The air valve of a small pressure regulator needs a sealing face on its metal stem. Heights count from the lower edge of the seat, with the valve shut.

- Seat: machined aluminium, a 45° chamfer from 7 mm diameter at 0 to 6 mm at 0.5 mm up.
- Stem: 3 mm brass shaft with a 7.6 mm flange, whose upper face lies at −1.7 mm. The sealing part must never come off it.
- Closing force: 4 N from a spring, plus 28 N from inlet air at 1.0 MPa.
- Stroke: 1.2 mm down, thousands of times, in a 13 mm bore through which the air flows.
- It must seal with the spring alone when the inlet pressure is low.
- Air: moist, with traces of compressor oil, 5 to 50 °C.
- Quantity: 200,000 a year.

With only 4 N from the spring, a hard face would leak at the first scratch, so the seal is nitrile rubber, which also stands oil and water. It is moulded directly onto the brass stem and bonds to it. A loose ring could be blown off by the air or leak along the shaft.

The ring is as wide as the flange, 7.6 mm, so the flange backs all of it, and the 13 mm bore keeps 2.7 mm free around it for the air. It is 2.6 mm high. Its upper edge is a 45° cone that narrows to 5.4 mm, matching the seat and centring the valve as it closes. As moulded, the cone stands 0.1 mm higher than the seat allows, so contact always squeezes the rubber a little.

At full inlet pressure the chamfer carries 32/(π/4 × (7² − 6²)) = 3.1 MPa, three times the pressure it has to hold back.

The part in FreeCAD (millimetres):

```python
"""Poppet. Heights count from the lower face of the stem's flange, 2.7 mm below the seat's lower edge with the valve shut."""

import FreeCAD as App
import Part
from FreeCAD import Vector

STEM_D = 3
POPPET_D = 7.6
STEM_FLANGE = 1
POPPET_H = 2.6


def spin(*corners):
    """Revolves an outline of (diameter, height) about the Z axis."""
    points = [Vector(d / 2, 0, z) for d, z in corners]
    outline = Part.Face(Part.makePolygon(points + points[:1]))
    return outline.revolve(Vector(0, 0, 0), Vector(0, 0, 1), 360)


top = STEM_FLANGE + POPPET_H
poppet = spin((STEM_D, STEM_FLANGE), (POPPET_D, STEM_FLANGE), (POPPET_D, top - 1.1), (POPPET_D - 2.2, top), (STEM_D, top))

result = poppet
Part.show(result)
```
